The height of a marking head is set by a hand knob on top of its column. Turning it takes about 0.13 N·m.

Measure z from the column's flat top, which your part must not rub on. The shaft is Ø9.97 and ends at z 15. It has a flat 4 mm from its axis, from z 4 to z 15. The head rises past the knob in the top third of its travel, and its side wall then stands 30 mm from the shaft's axis. The user must still be able to turn the knob there, for many turns on end. It also has to come off for service. We need 400 a year, for indoor use.

Two grips are needed: a rim for open space and something else when the head is alongside. The rim is Ø48, so 0.13 N·m takes 5 to 6 N, and it clears the head by 6 mm. That is too little for fingers, so the top has a round dimple 5 mm deep, 14.5 mm off the axis. A fingertip in it cranks the knob with about 9 N.

The knob is turned from 6061-T6 and the dimple is milled. Anodising comes last, so that the dimple, where the fingertip rubs, is coated too. The grip is 19 mm high on a Ø30 x 2 mm hub that runs 0.5 mm above the column.

The blind bore is reamed to 10 mm, 16 mm deep, and takes 14.5 mm of shaft. An M5 set screw 9 mm above the hub's underside meets the middle of the flat, so torque doesn't rest on friction, and loosening it frees the knob. The grip's edges have 0.5 mm chamfers.

CAD program (CadQuery, mm):

```python
"""Knob. Here z is 0 at the hub's underside, 0.5 mm above the column's top."""

import cadquery as cq

KNOB_D = 48
KNOB_H = 19
KNOB_HUB_D = 30
KNOB_HUB_H = 2
KNOB_BORE, KNOB_SCREW_Z = 16, 9
DIMPLE_X, DIMPLE_D, DIMPLE_DEPTH = -14.5, 16, 5  # a fingertip cranks the knob where the raised head stands beside it
BEARING_ID = 10

knob = (
    cq.Workplane("XY", origin=(0, 0, KNOB_HUB_H))
    .circle(KNOB_D / 2)
    .extrude(KNOB_H)
    .edges("%CIRCLE")
    .chamfer(0.5)
)
hub = cq.Workplane("XY").circle(KNOB_HUB_D / 2).extrude(KNOB_HUB_H)
bore = cq.Workplane("XY").circle(BEARING_ID / 2).extrude(KNOB_BORE)
bore_end = cq.Workplane("XY").circle((BEARING_ID - 0.2) / 2).extrude(KNOB_BORE + 0.6)
screw = cq.Workplane("XZ", origin=(0, 0, KNOB_SCREW_Z)).circle(5 / 2).extrude(-KNOB_D / 2)
dimple = (
    cq.Workplane("XY")
    .sphere(DIMPLE_D / 2)
    .translate((DIMPLE_X, 0, KNOB_HUB_H + KNOB_H - DIMPLE_DEPTH + DIMPLE_D / 2))
)

result = knob.union(hub).cut(bore).cut(bore_end).cut(screw).cut(dimple)
```
